This part seals a floating pad to the chassis of a window cleaning robot, outdoors in the wet, with 2.8 kPa of suction inside the seal, while the pad moves 4 mm down and 1 mm up against springs of only 7 N; 50,000 are needed a year. With heights from the glass, the pad has a groove 1.8 mm wide on a rounded rectangle of 159 x 147 mm with 25 mm corners, floor at 8 mm, closed by a ring at 10.4 mm, with an inner wall that ends at 9.9 mm, and its plate lies at 7 mm. The chassis underside is at 13 mm, and a clamp face at 12 mm spans 8.6 to 17.5 mm inward of the groove's middle, with fourteen 4.5 mm posts at (±66.5, ±16), (±66.5, ±46), (±36, ±60.5) and (0, ±60.5). On the clamp face stand a bead, 0.25 mm high and 16 to 17.2 mm inward of the groove's middle, and an equally high collar of 7.4 mm diameter round each post.

The seal must follow 5 mm of travel and hardly push back, so I use a rolling fold instead of a sliding lip. Silicone stays supple in the cold and wet, and it is pressed in one piece.

The fold is 0.5 mm thick with an outer radius of 2.9 mm. Its path is about 10 mm long, while its ends are about 8 mm apart with the pad fully down, so it never pulls tight. I estimate under 2 N over the stroke. It hangs toward the pad and is open to the outside air above, so the suction keeps it inflated. At rest it clears the plate by 0.5 mm, which the pad's 1 mm of upward travel just about uses up.

The outer bead is 1.2 mm wide and 2.9 mm high. The closed groove is 2.4 mm high, which squeezes it by 0.5 mm, and the groove's spare width takes the displaced rubber. The inner flange is 1 mm thick, with 4.7 mm holes that slip over the posts. It just fills the gap between clamp face and chassis, so it is the clamp's bead and collars that seal it: they squeeze it by 0.25 mm, a quarter of its thickness.

CAD program (build123d, mm):

```python
"""Diaphragm. A rolling seal. The rim ring squeezes its bead into the frame's groove, and the clamp ring its flange against the chassis.
It encloses 200 cm2, so 2.8 kPa pulls with 56 N. Less the springs' 7 N, this puts about 50 N on the tracks and leaves about 18 N for the cloth. Its fold resists the pad's whole stroke with under 2 N."""

import math
from build123d import *

def four(x, y):
    return [(x, y), (-x, y), (-x, -y), (x, -y)]


DRAFT = 0.6  # ribs, bosses and bores
CHASSIS_Z = 13
SEAL_HALF, SEAL_R = (79.5, 73.5), 25
BEAD_W = 1.2
BEAD_SQUEEZE = 0.5
GROOVE_Z = 8
RIM_Z = 10.4
FOLD_AT, FOLD_R, FOLD_T, FLANGE_IN, FLANGE_RUBBER = 5.3, 2.9, 0.5, 17.5, 1
CLAMP_POST_D = 4.5
CLAMP_X, CLAMP_Y = (half - 13 for half in SEAL_HALF)
CLAMP_SCREWS = four(CLAMP_X, 16) + four(CLAMP_X, 46) + four(36, CLAMP_Y) + [(0, CLAMP_Y), (0, -CLAMP_Y)]


def slope(degrees):
    return math.tan(math.radians(degrees))


def pegs(spots, d, root, tip, draft=DRAFT):
    """Round bosses, or the core pins of holes: d across at the tip, wider toward the root."""
    way = 1 if tip > root else -1
    wide = d / 2 + abs(tip - root) * slope(draft)
    places = [Plane((x, y, root), z_dir=(0, 0, way)) for x, y in spots]
    return [Solid.make_cone(wide, d / 2, abs(tip - root), p) if draft else Solid.make_cylinder(d / 2, abs(tip - root), p) for p in places]


def holes(spots, d, z0, z1):
    return pegs(spots, d, z0, z1, 0)


def oblong(at, width, height, radius):
    """The outline function of a rounded rectangle."""
    def outline(inset):
        with BuildSketch() as sketch:
            with Locations(at):
                RectangleRounded(width - 2 * inset, height - 2 * inset, radius - inset)
        return sketch.sketch
    return outline


def seal_outline(inset):
    return oblong((0, 0), 2 * SEAL_HALF[0], 2 * SEAL_HALF[1], SEAL_R)(inset)


x, bead, foot, under = SEAL_HALF[0], BEAD_W / 2, GROOVE_Z - BEAD_SQUEEZE, RIM_Z - FOLD_T
fold, inside, flange = x - FOLD_AT, FOLD_R - FOLD_T, CHASSIS_Z - FLANGE_RUBBER
leaves = (fold + math.sqrt(FOLD_R ** 2 - FOLD_T ** 2), under)
with BuildPart() as diaphragm:
    with BuildSketch(Plane.XZ):
        with BuildLine():
            Polyline(leaves, (x - bead, under), (x - bead, foot), (x + bead, foot), (x + bead, RIM_Z), (fold + inside, RIM_Z))
            ThreePointArc((fold + inside, RIM_Z), (fold, RIM_Z - inside), (fold - inside, RIM_Z))
            Polyline((fold - inside, RIM_Z), (fold - inside, CHASSIS_Z), (x - FLANGE_IN, CHASSIS_Z), (x - FLANGE_IN, flange), (fold - FOLD_R, flange), (fold - FOLD_R, RIM_Z))
            ThreePointArc((fold - FOLD_R, RIM_Z), (fold, RIM_Z - FOLD_R), leaves)
        make_face()
    sweep(path=seal_outline(0).face().outer_wire())
    add(holes(CLAMP_SCREWS, CLAMP_POST_D + 0.2, flange, CHASSIS_Z), mode=Mode.SUBTRACT)

result = diaphragm.part
```
